Background: the sloping plastic cover at the foot of a robot's tower is held by screws that reach through it to the frame posts inside. This part bridges the space between one post and the cover.

Datum: the screw's axis, where it meets the post's outer face.
- Post: flat face 30 mm wide, with an M5 nut in its slot on the axis.
- Cover: its inner face crosses the axis about 73 mm out. From there it falls back toward the post, by about 21° going up and about 24° going toward the robot's side.
- The cover has a 10 mm hole on the axis. The screw head, 8.5 mm across, must vanish in it.
- Tightening must not pull the cover inward or crack it.
- The part stays with the cover when that is taken off. People may lean on the cover, with about 100 N.
- 100 pieces a year, for indoor use.

If the screw head sat on the cover, it would draw a thin shell across 73 mm of air. Here the head goes down inside the boss instead, and clamps only an 8 mm floor against the post. The cover feels none of that force.

A 10 mm bore, in line with the cover's hole, takes head and key. A 5.5 mm hole continues through the floor. Round them stands a column 24 mm square with 4 mm corners, which rests fully on the 30 mm post and leaves 7 mm of wall beside the bore.

The outer end has to match a surface that slopes in two directions. Powder printing gives that shape with no tool and no special set-up, and PA12 is tough enough for the 100 N. The end is made 0.2 mm short of the cover to leave room for adhesive, so that the boss comes away with the cover.

The model, in FreeCAD:

```python
"""Right boss, drawn where it sits in the robot: the origin is on the floor under the robot's middle, and z is up.
The brief's datum lies at (150, -120, 560); from there -y runs out to the cover (here called cowl), and +x toward the robot's side."""

import math
import FreeCAD as App
import Part
from FreeCAD import Vector

BACK = Vector(0, 1, 0)
WALL = 3
BOND = 0.2
CLEAR = {3: 3.4, 4: 4.5, 5: 5.5, 6: 6.6, 8: 9}
SLOT_TOP = 311
COWL_W, COWL_L, COWL_R, COWL_CROWN = 524, 560, 85, 3000
SEAM_Z = 585
TOWER_W, TOWER_R, TOWER_CROWN, TOWER_DRAFT = 436, 120, 520, 1.2
TOWER_D = 420
TOOL_RUN = 15
SIDE_W = 160
DOT_Z, DOT_D, BOSS_W, BOSS_FLOOR = 560, 10, 24, 8
PROFILE = 30
FRAME_X = 150
FRAME_Y = 105


def cos(degrees):
    return math.cos(math.radians(degrees))


def tan(degrees):
    return math.tan(math.radians(degrees))


def tower_side(y):
    return TOWER_W / 2 - abs(y) * tan(TOWER_DRAFT)


def crowned(z, width, front, corner, crown, inset=0):
    """The front right quarter of a plan with crowned ends and round corners."""
    side, front, crown, corner = width / 2 - inset, front - inset, crown - inset, corner - inset
    crown_y = crown - front
    corner_x = side - corner
    corner_y = crown_y - math.sqrt((crown - corner) ** 2 - corner_x ** 2)
    turn = math.asin(corner_x / (crown - corner))

    def on_arc(x, y, radius, angle):
        return Vector(x + radius * math.sin(angle), y - radius * math.cos(angle), z)

    middle = Vector(0, 0, z)
    tip = Vector(0, -front, z)
    crown_end = on_arc(0, crown_y, crown, turn)
    corner_end = Vector(side, corner_y, z)
    side_end = Vector(side, 0, z)
    return Part.Wire([
        Part.LineSegment(middle, tip).toShape(),
        Part.Arc(tip, on_arc(0, crown_y, crown, turn / 2), crown_end).toShape(),
        Part.Arc(crown_end, on_arc(corner_x, corner_y, corner, (turn + math.pi / 2) / 2), corner_end).toShape(),
        Part.LineSegment(corner_end, side_end).toShape(),
        Part.LineSegment(side_end, middle).toShape(),
    ])


def cowl_plan(z, inset):
    share = (z - SLOT_TOP) / (SEAM_Z - SLOT_TOP)
    foot = (COWL_W, COWL_L / 2, COWL_R, 1 / COWL_CROWN)
    head = (2 * tower_side(SIDE_W / 2), TOWER_D / 2 + 0.5, TOWER_R, 1 / TOWER_CROWN)
    width, front, corner, curve = (a + (b - a) * share for a, b in zip(foot, head))
    return crowned(z, width, front, corner, 1 / curve, inset)


def cowl_body(inset):
    """The slope from the base's plan to the tower's, in the front right quarter."""
    top = SEAM_Z + TOOL_RUN
    return Part.makeLoft([cowl_plan(z, inset / cos(12)) for z in (SLOT_TOP - TOOL_RUN, top)], True, True)


side = 1
boss_x = side * FRAME_X
boss_y = -(FRAME_Y + PROFILE / 2)
length = TOWER_D / 2

part = Part.makeBox(BOSS_W, length, BOSS_W, Vector(boss_x - BOSS_W / 2, boss_y - length, DOT_Z - BOSS_W / 2))
part = part.makeFillet(4, [e for e in part.Edges if abs(e.BoundBox.YLength - length) < 0.01])
part = part.common(cowl_body(WALL + BOND))

screw = Vector(boss_x, boss_y - BOSS_FLOOR, DOT_Z)
part = part.cut(Part.makeCylinder(DOT_D / 2, 90, screw, -BACK))
part = part.cut(Part.makeCylinder(CLEAR[5] / 2, BOSS_FLOOR, screw, BACK))

result = part
Part.show(result)
```
